A vacuum gripper for 17 kg cartons needs a body that houses its air units and spreads suction over a foam pad; 200 a year. Take the middle of its top as datum. A plate above holds it with four M5 screws at 76 × 110 mm, and screw heads and a connector hang down inside a 68 mm circle. Two units, each 96 × 44 × 32 mm, hang inside by M4 screws 40 mm apart, centred 58 mm to either side. Each is piped to the suction room through an M14 × 1 elbow, in line with its hose port 22 mm off the middle, one port to the left and one to the right. One unit blows out sideways, on its hose port's side, through a 22 mm silencer centred 50 mm from the middle toward that unit's end and 25 mm below the top. The pad below has six cells on a grid of 59 × 55 mm. Suction reaches 90 kPa, and covers close both ends.

Two rooms lie one above the other: an open one for the units and an airtight one for suction. An extrusion in 6063-T6 gives both in one piece, with no lengthwise joint that could leak. A year's need is only 33 m of profile.

The section is 128 × 58 mm. The upper room, 110 × 36, takes the 96 × 32 units. The length, 164 mm, covers their 160. Below lies the suction room, 92 × 8 mm, between a 4 mm web and a 4 mm floor. At 90 kPa the web sees 0.09 × 92² / (2 × 4²) = 24 MPa.

Each cell gets a 2.8 mm hole through the floor. It throttles a cell that finds no carton, so the other five keep their grip. The top is 6 mm for the M5 threads, with a 68 mm window. The 9 mm sides leave room for the covers' M4 threads in the end faces.

CAD program (CadQuery, mm):

```python
"""Gripper body."""

import cadquery as cq

GRIP_SCREWS = (76, 110)
GRIP_WIDTH, GRIP_HEIGHT, GRIP_LENGTH, GRIP_ROUND = 128, 58, 164, 14
GRIP_GROOVE, GRIP_GROOVE_Z = (4, 10), -33  # along either side: depth and width
GRIP_SIDE, GRIP_TOP, GRIP_WEB, GRIP_PLENUM, GRIP_FLOOR, GRIP_WINDOW = 9, 6, 4, (92, 8), 4, 68
CELL_GRID = (59, 55, 2, 3)
SUCTION_HOLE = 2.8
PUMP_Y = 58
PUMP_SCREWS = 40
EXHAUST = (-8, -19)
SILENCER = (22, 24, 14)
ELBOW_X = 22
ELBOW_THREAD = (14, 1)
PITCH = {3: 0.5, 4: 0.7, 5: 0.8, 6: 1, 8: 1.25, 10: 1.5, 12: 1.75}
CLEARANCE = {3: 3.4, 4: 4.5, 5: 5.5, 6: 6.6, 8: 9, 10: 11, 12: 13.5}
SUNK = 0.3  # countersunk heads lie so far under the face
DRILL_POINT = 0.3  # height of a 118 degree point, by the diameter


def tapped_blind(thread, depth):
    """The solid of a blind tapped hole that goes down the y axis from the origin."""
    core = round(thread - PITCH[thread] + 0.001, 1)
    drill_depth = depth + 3 * PITCH[thread]
    return (
        cq.Workplane("XY")
        .polyline([
            (0, 0),
            (thread / 2, 0),
            (thread / 2, -depth),
            (core / 2, -depth),
            (core / 2, -drill_depth),
            (0, -drill_depth - DRILL_POINT * core),
        ])
        .close()
        .revolve(360, (0, 0, 0), (0, 1, 0))
    )


PLENUM_TOP = GRIP_FLOOR + GRIP_PLENUM[1] - GRIP_HEIGHT
PLENUM_Z = PLENUM_TOP - GRIP_PLENUM[1] / 2
WEB_TOP = PLENUM_TOP + GRIP_WEB
COVER_SCREWS = [(side * (GRIP_WIDTH - GRIP_SIDE) / 2, z) for side in (-1, 1) for z in (-17, -50)]

# The extrusion with its rounded shoulders and side grooves, the room for pump and valve, and the vacuum plenum
room = GRIP_WIDTH / 2 - GRIP_SIDE
room_chamfer = 6
body = (
    cq.Workplane("XZ")
    .moveTo(0, -GRIP_HEIGHT / 2)
    .rect(GRIP_WIDTH, GRIP_HEIGHT)
    .extrude(GRIP_LENGTH / 2, both=True)
    .edges("|Y and >Z")
    .fillet(GRIP_ROUND)
    .pushPoints([(side * (GRIP_WIDTH - GRIP_GROOVE[0]) / 2, GRIP_GROOVE_Z) for side in (-1, 1)])
    .rect(*GRIP_GROOVE)
    .extrude(GRIP_LENGTH / 2, both=True, combine="cut")
    .polyline([
        (-room, WEB_TOP),
        (room, WEB_TOP),
        (room, -GRIP_TOP - room_chamfer),
        (room - room_chamfer, -GRIP_TOP),
        (-room + room_chamfer, -GRIP_TOP),
        (-room, -GRIP_TOP - room_chamfer),
    ])
    .close()
    .extrude(GRIP_LENGTH / 2, both=True, combine="cut")
    .moveTo(0, PLENUM_Z)
    .rect(*GRIP_PLENUM)
    .extrude(GRIP_LENGTH / 2, both=True, combine="cut")
)

# Top: window, gripper screws and countersunk pump screws
body = (
    body.copyWorkplane(cq.Workplane("XY"))
    .circle(GRIP_WINDOW / 2)
    .cutBlind(-GRIP_TOP)
    .rarray(*GRIP_SCREWS, 2, 2)
    .hole(5, GRIP_TOP)
    .rarray(PUMP_SCREWS, 2 * PUMP_Y, 2, 2)
    .cskHole(CLEARANCE[4], round(2.24 * 4 + 2 * SUNK, 1), 90, GRIP_TOP)
)

# Elbow threads in the web
body = (
    body.copyWorkplane(cq.Workplane("XY", origin=(0, 0, WEB_TOP)))
    .pushPoints([(side * ELBOW_X, 0) for side in (-1, 1)])
    .hole(ELBOW_THREAD[0], GRIP_WEB)
)

# Suction holes in the floor
body = (
    body.copyWorkplane(cq.Workplane("XY", origin=(0, 0, -GRIP_HEIGHT)))
    .rarray(*CELL_GRID)
    .circle(SUCTION_HOLE / 2)
    .cutBlind(GRIP_FLOOR)
)

# Exhaust hole in the side
body = (
    body.copyWorkplane(cq.Workplane("YZ", origin=(GRIP_WIDTH / 2, 0, 0)))
    .moveTo(PUMP_Y + EXHAUST[0], EXHAUST[1] - GRIP_TOP)
    .circle((SILENCER[0] + 1) / 2)
    .cutBlind(-GRIP_SIDE)
)

# Cover screws in both ends
for x, z in COVER_SCREWS:
    screw_hole = tapped_blind(4, 12).translate((x, GRIP_LENGTH / 2, z))
    body = body.cut(screw_hole).cut(screw_hole.mirror("XZ"))

result = body
```
